One side of a robot's upper arm is driven by the shoulder joint, and this part makes that link. It carries the whole joint torque, 27 N m for long periods and 35 N m at peak. Quantity: 1,000 a year.

Take the joint axis as origin, x along the arm, z outward, with z = 0 on the side of the fork block. The drive's output face is at z = -2.5: a bearing inner ring of 40 mm bore, a 16 mm pilot 2.5 mm high, six M4 threads on a 30 mm circle and a 3 mm dowel at 180°. A felt ring wipes a 44 mm round there.

The fork block has M4 threads at x = 50 and 68, y = 0 and 16, and 3 mm dowels at x = 59, y = -2 and 18. The fixed gear cap ends at z = -0.5, but a stop on it rises to z = 3 between radii 24.3 and 30.4 and is 24° wide. The joint travels 195°, with the stop at 194.5° when half way, and must meet it 2.5° past each end. A cover screws on at x = 40, y = 15, with M2.5.

A flat plate does the job, so I mill it from 5 mm of 6061 plus a 44 mm boss. The boss stands 2.5 mm proud on the inner side, clamps the bearing's inner ring and gives the felt a round to wipe. Pilot bore and dowel holes are finished in one set-up, because together they place the arm on its axis.

At the output, 35 N m on a 15 mm radius is 2.3 kN, shared by six M4 screws and the dowel. Their heads are sunk by 2 mm, which leaves 5.5 mm of metal under them. At the block the plate is 28 mm wide. Through the row of countersunk screws it sees at most about 90 MPa.

The hub is cut back to the boss's radius over 224°, where the stop runs: 195° of travel, 2.5° at each end and the stop's own 24°. The two ends of that cut are the hard stops. Each meets the stop over about 6 × 3 mm, some 70 MPa at peak torque.

The part in CadQuery (millimetres):

```python
"""Shoulder driven cheek."""

import math
import cadquery as cq

upper_rise = 7
travel = (0, 195)
overtravel = 2.5  # from the controller's limit to the hard stop
lead = 0.3
slip = 0.03
pin_d = 3
cover_screw = 2.5
clearance, counterbore = 4.5, 7.5  # M4
sunk_head = 2.24  # ISO 10642, in thread diameters

d = 68  # outside of housing and gear cap
pad_d = 40 + 4
out_screw = 4
out_r = 15
out_grip = 5.5  # metal under the heads of the output screws
pilot_d = 16

cap_h, lip_t, running_gap = 14.5, 2, 0.5
out_z = cap_h - lip_t  # the output bearing's face
link_z = cap_h + running_gap  # where the driven link begins
skin = 1.6
stop_angle = 12
stop_corner = 2.2
cheek_t = 5
cheek_w = 28
cheek_corner = 5
beam_y = -8
block_x = 59
block_screws = (9, 8)
block_pins = 10
stop_at = -90 - upper_rise  # where the gear cap's stop lies in the rest pose

hub_r = pad_d / 2
rim_r = d / 2 - skin - 2
pad_h = link_z - out_z
root = block_x - block_screws[0] - 7
end = block_x + block_screws[0] + 5.5


def polar(radius, angle):
    return radius * math.cos(math.radians(angle)), radius * math.sin(math.radians(angle))


def upright_at(radius):
    """Picks the upright edges that lie on a circle about the axis."""
    return lambda e: abs(math.hypot(e.Center().x, e.Center().y) - radius) < 1e-4


# the gear cap's stop runs here
middle = stop_at - sum(travel) / 2
free_arc = (travel[1] - travel[0]) / 2 + overtravel + stop_angle  # half the angle that the stop sweeps
start, stop = middle - free_arc, middle + free_arc
sweep_r = d / 2 + 3
sweep = (
    cq.Workplane("XY")
    .moveTo(*polar(hub_r, start))
    .lineTo(*polar(sweep_r, start))
    .threePointArc(polar(sweep_r, middle), polar(sweep_r, stop))
    .lineTo(*polar(hub_r, stop))
    .threePointArc(polar(hub_r, middle), polar(hub_r, start))
    .close()
    .extrude(cheek_t)
)

cheek = (
    cq.Workplane("XY")
    .polyline([
        (0, -cheek_w / 2 - 5),
        (root, beam_y - cheek_w / 2),
        (end, beam_y - cheek_w / 2),
        (end, beam_y + cheek_w / 2),
        (root, beam_y + cheek_w / 2),
        (0, cheek_w / 2 + 5 + 1.2 * beam_y),
    ])
    .close()
    .extrude(cheek_t)
    .edges("|Z")
    .filter(lambda e: e.Center().x > root - 1)
    .fillet(cheek_corner)
    .union(cq.Workplane("XY").circle(rim_r).extrude(cheek_t))
    .edges("|Z")
    .filter(upright_at(rim_r))
    .fillet(stop_corner)
    .cut(sweep)
    .edges("|Z")
    .filter(upright_at(hub_r))
    .fillet(stop_corner)
)

# pad on the output bearing, and a bore with a lead-in at its mouth
cheek = (
    cheek.union(cq.Workplane("XY").circle(hub_r).extrude(-pad_h))
    .cut(cq.Workplane("XY", origin=(0, 0, -pad_h)).circle(pilot_d / 2).extrude(pad_h + cheek_t))
    .faces("<Z")
    .edges(cq.selectors.RadiusNthSelector(0))
    .chamfer(lead)
)

cheek = (
    cheek.faces(">Z")
    .workplane(origin=(0, 0, cheek_t))
    .pushPoints([(block_x + i * block_screws[0], beam_y + j * block_screws[1]) for i in (-1, 1) for j in (-1, 1)])
    .cskHole(clearance, sunk_head * out_screw, 90)
    .pushPoints([(block_x, beam_y - block_pins), (block_x, beam_y + block_pins), (-out_r, 0)])
    .hole(pin_d + slip)
    .pushPoints([(40, beam_y - 7)])
    .hole(cover_screw)
    # six screws into the planet carrier
    .polarArray(out_r, 30, 360, 6)
    .cboreHole(clearance, counterbore, pad_h + cheek_t - out_grip)
)

# the driven cheek is the mirror image in y
result = cheek.mirror("XZ")
```
